- Holds a robot's four battery blocks under its base and slides out toward +y. Datum: middle of the box's underside, 23 above the floor.
- Blocks: 125 x 175 x 166 (x, y, z), 9.4 kg each, two by two, with foam round them.
- Two rails along y, to ±211.5. Ledges at z 175.5 with 3.5 of height above them; inner edges at x ±131.5; outer walls at x -140.5 and 147.5; closed at y -198.
- A 4 mm stop screw crosses the +x rail's slot at (144, 172.5). It must catch the box before its middle leaves the rails.
- Tyres sweep to x ±134.
- On the -y end, at z 147: a connector (18 hole) at x 52 and an isolator (22.3 hole) at x 103. A fuse holder, 16 x 34, goes through the -x wall near that end. Each has two M3 screws, evenly about its middle: the connector's 30 apart upright, the isolator's 34 apart along x, the fuse holder's 48 apart upright.
- It must not go in the wrong way round.
- 40 a year; knocks from trolleys.

The blocks weigh 37.6 kg and the box hangs by its upper edges, so I fold it from 2 mm DC01 sheet, weld the four upright corners and paint it. As a strip 254 wide, the floor sags less than 1.4 mm.

The side walls stand at x ±129, 5 clear of the tyres' sweep, and turn outward at the top into flanges that ride in the rails. One flange is 10 wide and the other 17, to suit the two slots. Turned round, the wide one meets the narrow slot's wall and the box won't enter. The leading corners taper by 4 over 10 to find the rails.

A notch 7 deep in the wide flange runs past the stop screw and catches it after 165 mm, when the box's middle is still between the rails. The fittings' screws go into clinch nuts in 4.2 holes, since 2 mm sheet is too thin for good threads.

The model, in CadQuery:

```python
"""Battery box."""

import cadquery as cq

BASE_Z = 202
SIDE_Y = 228
SIDE_T = 3
BOX_HALF, BOX_LEFT, BOX_RIGHT, BOX_Z, BOX_T, BOX_GAP = 129, -196, SIDE_Y + SIDE_T, 23, 2, 0.5
BOX_FLANGES = {-1: 10, 1: 17}
FLANGE_START, FLANGE_TAPER = -180, (4, 10)  # its leading end, which stops at the rebate's blind end
REBATE_H = 3.5
SLIDE_L, SLIDE_MID = BOX_RIGHT - BOX_LEFT - 2 * BOX_T, (BOX_LEFT + BOX_RIGHT) / 2
PULL_NOTCH = (23, 196)
FLANGE_Z = BASE_Z - REBATE_H
BOX_H, BOX_END_H = FLANGE_Z + BOX_T - BOX_Z, 174
PLUG_X = 52
PLUG_Z = 170
PLUG_EARS = 15
ISOLATOR_X = 103
ISOLATOR_EARS = 17
FUSE_Y, FUSE_Z, FUSE_EARS, FUSE_BODY = -176, 160, 24, (16, 34, 30)  # through the -x wall, round the corner from the connector
CLINCH_HOLE = 4.2  # for self-clinching M3 nuts and standoffs

BOX_L = BOX_RIGHT - BOX_LEFT
PLUG_SCREWS = [(PLUG_X, PLUG_Z - BOX_Z + side * PLUG_EARS) for side in (1, -1)]
ISOLATOR_SCREWS = [(ISOLATOR_X + side * ISOLATOR_EARS, PLUG_Z - BOX_Z) for side in (1, -1)]
BOX_WALL_HOLES = [(p, CLINCH_HOLE) for p in PLUG_SCREWS + ISOLATOR_SCREWS] + [((PLUG_X, PLUG_Z - BOX_Z), 18), ((ISOLATOR_X, PLUG_Z - BOX_Z), 22.3)]
FUSE_SCREWS = [(FUSE_Y - SLIDE_MID, FUSE_Z - BOX_Z + side * FUSE_EARS) for side in (1, -1)]
FUSE_WAY = (FUSE_BODY[0] + 0.6, FUSE_BODY[1] + 0.6)


def flange_cuts(side):
    """What is cut from a flange, as outlines of points measured outward from its wall and along the box."""
    wide, start, end = BOX_FLANGES[side], FLANGE_START - SLIDE_MID, -BOX_L / 2
    nose = [(-2 * BOX_T, end), (wide, end), (wide, start + FLANGE_TAPER[1]), (wide - FLANGE_TAPER[0], start), (-2 * BOX_T, start)]
    first, last = (y - SLIDE_MID for y in PULL_NOTCH)
    notch = [(BOX_FLANGES[-1], first), (wide, first), (wide, last), (BOX_FLANGES[-1], last)]
    return [nose] + [notch] * (side > 0)


def folded_floor(plane, reach, length):
    """The floor with two opposite edges bent up; the inner radius of each bend is one thickness."""
    return (
        cq.Workplane(plane)
        .moveTo(-reach, 2 * bend)
        .lineTo(-reach, bend)
        .tangentArcPoint((bend, -bend))
        .lineTo(reach - bend, 0)
        .tangentArcPoint((bend, bend))
        .lineTo(reach, 2 * bend)
        .lineTo(reach - BOX_T, 2 * bend)
        .lineTo(reach - BOX_T, bend)
        .tangentArcPoint((-BOX_T, -BOX_T))
        .lineTo(bend - reach, BOX_T)
        .tangentArcPoint((-BOX_T, BOX_T))
        .lineTo(BOX_T - reach, 2 * bend)
        .close()
        .extrude(length, both=True)
    )


def side_wall(side, flange):
    """A side wall with its flange bent outward."""
    inside, tip = BOX_HALF - BOX_T, BOX_HALF + flange
    return (
        cq.Workplane("XZ")
        .moveTo(side * inside, 1.5 * bend)
        .lineTo(side * inside, BOX_H - bend)
        .tangentArcPoint((side * bend, bend))
        .lineTo(side * tip, BOX_H)
        .lineTo(side * tip, BOX_H - BOX_T)
        .lineTo(side * (BOX_HALF + BOX_T), BOX_H - BOX_T)
        .tangentArcPoint((-side * BOX_T, -BOX_T))
        .lineTo(side * BOX_HALF, 1.5 * bend)
        .close()
        .extrude(SLIDE_L / 2 - BOX_GAP, both=True)
    )


# its four upright corners are welded and dressed after folding; they are drawn with their gaps
half, bend = BOX_T / 2, 2 * BOX_T
x, y = BOX_HALF - half, BOX_L / 2 - half
box = folded_floor("XZ", BOX_HALF, BOX_L / 2 - bend).union(folded_floor("YZ", BOX_L / 2, BOX_HALF - bend))

for side, flange in BOX_FLANGES.items():
    wall = side_wall(side, flange)
    for cut in flange_cuts(side):
        wall = wall.cut(
            cq.Workplane("XY", origin=(0, 0, BOX_H))
            .polyline([(side * (BOX_HALF + u), v) for u, v in cut])
            .close()
            .extrude(bend, both=True)
        )
    box = box.union(wall)

box = box.union(
    cq.Workplane("XY", origin=(0, 0, 1.5 * bend))
    .pushPoints([(0, y), (0, -y)])
    .rect(2 * BOX_HALF, BOX_T)
    .extrude(BOX_END_H - 1.5 * bend)
)

# fuse holder
box = box.cut(
    cq.Workplane("YZ", origin=(-BOX_HALF, 0, 0))
    .center(FUSE_Y - SLIDE_MID, FUSE_Z - BOX_Z)
    .rect(*FUSE_WAY)
    .extrude(BOX_T)
)
box = box.cut(
    cq.Workplane("YZ", origin=(-BOX_HALF, 0, 0))
    .pushPoints(FUSE_SCREWS)
    .circle(CLINCH_HOLE / 2)
    .extrude(BOX_T)
)

# fittings
for p, d in BOX_WALL_HOLES:
    box = box.cut(cq.Workplane("XZ", origin=(0, -BOX_L / 2, 0)).moveTo(*p).circle(d / 2).extrude(-BOX_T))

result = box
```
